Needed: 2,400 bearing liners a year for ball joints in a fast picking robot. Each sits in a steel socket and rides on a polished stainless ball of 16 mm. Positions are from the ball's centre, along the socket's bore.

- Socket bore: 19 mm, from 2 in front to 5.5 behind; then 15 mm to 8 behind, where it is open.
- In the 19 mm bore is a groove of 19.7 mm, from 2.2 to 3.4 behind.
- The ball enters from the front and is held only by springs, across the rod.
- Force square to the bore: 460 N in work, up to 1,050 N. It must not push the ball out.
- The ball may leave the joint in a crash, and the liner must then stay in.
- The joint runs dry and gets hosed. The ball's 7.5 mm neck tilts by 45°.

Running dry on steel and getting wet points to acetal, which slides well and hardly swells. I turn it from rod, because the seat's play matters and a lathe holds it.

The seat is a hemisphere of 16.12 mm. It then runs on as a short cylinder, 0.8 mm past the ball's equator. A force square to the bore therefore always meets a wall that doesn't slope outward, and can't wedge the ball out. About 100 mm² of projected area carries the load: 4.6 MPa in work and 10.5 MPa at most.

The outside is 19.04 mm, a light press in the bore. That closes the seat a little, so some of the 0.12 mm is lost. A barb of 19.6 mm snaps into the groove and keeps the liner in when the ball leaves. The step at 5.5 mm sets its depth, and a 7 mm hole opens the back.

The part in CadQuery (millimetres):

```python
"""Liner."""

from math import sqrt
import cadquery as cq

ROD_OFFSET = 3  # from the ball's centre back to the middle of the socket's thickness
BALL_D = 16
SOCKET_T = 10
LINER_D, LINER_BACK_D, LINER_STEP, LINER_HOLE, BALL_PLAY = 19, 15, 5.5, 7, 0.12  # the play is as turned: the socket closes the seat by a third of it
LINER_LIP = 1.2
LINER_MOUTH = 0.4
LINER_BARB = 0.3
LINER_GROOVE_DEPTH = 4.2
LINER_GROOVE_W = 1.2
LEAD_IN = 0.5
PRESS = 0.02


def liner_section():
    """About the ball's centre; z runs to the back of the socket. A short cylinder carries the seat on past the equator; a barb holds the liner in when the rod comes off."""
    r, back = (BALL_D + BALL_PLAY) / 2, ROD_OFFSET + SOCKET_T / 2
    outer, tail, hole = LINER_D / 2 + PRESS, LINER_BACK_D / 2 - 0.05, LINER_HOLE / 2
    barb, crest = back - SOCKET_T + LINER_GROOVE_DEPTH + 0.1, LINER_D / 2 + LINER_BARB
    equator, pole = (r, 0), (hole, sqrt(r ** 2 - hole ** 2))
    return (
        cq.Workplane("XZ")
        .polyline([equator, (r, LINER_MOUTH - LINER_LIP), (r + LINER_MOUTH, -LINER_LIP), (outer, -LINER_LIP), (outer, barb), (crest, barb), (crest, barb + LINER_BARB),
                   (outer, barb + LINER_GROOVE_W - 0.2), (outer, LINER_STEP - LEAD_IN), (outer - LEAD_IN, LINER_STEP), (tail, LINER_STEP), (tail, back), (hole, back), pole])
        .threePointArc((r * sqrt(0.5), r * sqrt(0.5)), equator)
        .close()
    )


liner = liner_section().revolve(360, (0, 0, 0), (0, 1, 0))

result = liner
```
